On this pin a wheel carrier of a driverless factory vehicle rocks 3 degrees each way, all day and without regular greasing. From the middle of the carrier's hub, two sintered bronze bushes of 20 mm bore reach from 8.3 to 24.8 mm on either side, and two fixed blocks with 20 mm bores stand from 25 to 45 mm, each with an M6 set screw coming down onto the pin at 35 mm. The pin carries 1.8 kN, doubled by bumps, goes in from one end, and must still draw out after years of service; 450 are needed a year.

The pin has to give the bushes a hard, smooth surface and come out again. It is turned from C45, hardened and ground to 19.95 mm, which leaves 0.05 mm of play in the 20 mm bores.

Strength is ample. Half of 3.6 kN acts 18.5 mm from the middle of each block: 33 N m / 780 mm³ = 43 MPa. Each bush sees 1,800 N / (20 x 16.5 mm) = 5.5 MPa.

The shank is 90 mm long and ends flush with the outer faces of the blocks. A head of 24 x 3 mm stops it at one side, and a 1 mm chamfer at the other leads it through the bushes.

At 35 mm on either side of the middle there is a groove 7 mm wide and 18 mm in diameter. The set screws bear in these grooves, so any burr they raise stays about 1 mm below the ground surface and cannot jam the pin.

The model, in CadQuery:

```python
"""Pivot pin. The set screws bear in its two grooves."""

import cadquery as cq

BOTH = (-1, 1)
LEAD_IN = 0.5

PIVOT_D = 20
PIVOT_PLAY = 0.05
PIN_HEAD_D, PIN_HEAD_T, PIN_GROOVE_D, PIN_GROOVE_W = 24, 3, 18, 7
SEAT_T = 20
SEAT_GAP = 25
SEAT_MID = SEAT_GAP + SEAT_T / 2

end = SEAT_GAP + SEAT_T

part = (
    cq.Workplane("XY", origin=(0, 0, -end))
    .circle((PIVOT_D - PIVOT_PLAY) / 2)
    .extrude(2 * end)
    .edges("<Z")
    .chamfer(2 * LEAD_IN)
)
head = cq.Workplane("XY", origin=(0, 0, end)).circle(PIN_HEAD_D / 2).extrude(PIN_HEAD_T)
part = part.union(head)

for s in BOTH:
    groove = (
        cq.Workplane("XY", origin=(0, 0, s * SEAT_MID - PIN_GROOVE_W / 2))
        .circle(PIN_HEAD_D / 2)
        .circle(PIN_GROOVE_D / 2)
        .extrude(PIN_GROOVE_W)
    )
    part = part.cut(groove)

result = part
```
